Two gas springs hold up the hinged deck of a small cargo vehicle. Each end of a spring needs a bracket, on the deck's underside or on a rib. One design should do for both places.

Datum: the panel's face, and the point midway between its two bolt holes.
- The panel is 18 mm plywood with two 5.5 mm holes, 50 mm apart.
- The spring ends in a ball stud with a 12.5 mm long M6 thread. The ball's centre is 11 mm from the stud's seat.
- The ball must lie 18 mm off the panel, level with the midpoint and 4 mm to one side of the bolt line.
- The spring pushes with 250 N at full length and about 350 N with the deck shut, and swings in a plane parallel to the bolt line.
- Damp; 1,200 a year.

A length of steel angle does this with two cuts and three holes. I take 30 x 30 x 3 mm in S235, sawn to 80 mm, drilled in a jig and zinc-plated against the damp.

One leg lies on the panel, with two 5.5 mm holes 50 mm apart and 18 mm from the heel. The other leg stands up and has a 6.5 mm hole for the stud at mid-length, also 18 mm from the heel, which sets the ball's height. The ball then comes 14 mm from the heel, almost over the bolts, so the spring hardly twists the bracket.

The force acts 12.5 mm from the middle of the standing leg: with the deck shut, 350 N x 12.5 mm is 4.4 N m. Even if only 30 mm of its length resists, that is 97 MPa, well below the steel's yield point of 235 MPa.

The part in OpenSCAD (millimetres):

```openscad
// Spring bracket. The origin is on the heel at mid-length: the panel's face is y = 0, the bolt line runs along z at x = 18, and the stud's leg stands toward +y.

$fn = 96;

ANGLE_LEG = 30;
ANGLE_T = 3;
ANGLE_L = 80;
ANGLE_GAUGE = 18;
ANGLE_PITCH = 50;
ANGLE_HOLE = 5.5;
STUD_HOLE = 6.5;

eps = 0.01;


module angle(length, leg = ANGLE_LEG, t = ANGLE_T) {
    linear_extrude(height = length, center = true)
        polygon([[0, 0], [leg, 0], [leg, t], [t, t], [t, leg], [0, leg]]);
}

module hole(d) {
    translate([0, 0, -eps])
        cylinder(d = d, h = ANGLE_T + 2 * eps);
}


difference() {
    angle(ANGLE_L);

    for (z = [-ANGLE_PITCH / 2, ANGLE_PITCH / 2])
        translate([ANGLE_GAUGE, 0, z])
            rotate([-90, 0, 0])
                hole(ANGLE_HOLE);

    translate([0, ANGLE_GAUGE, 0])
        rotate([0, 90, 0])
            hole(STUD_HOLE);
}
```
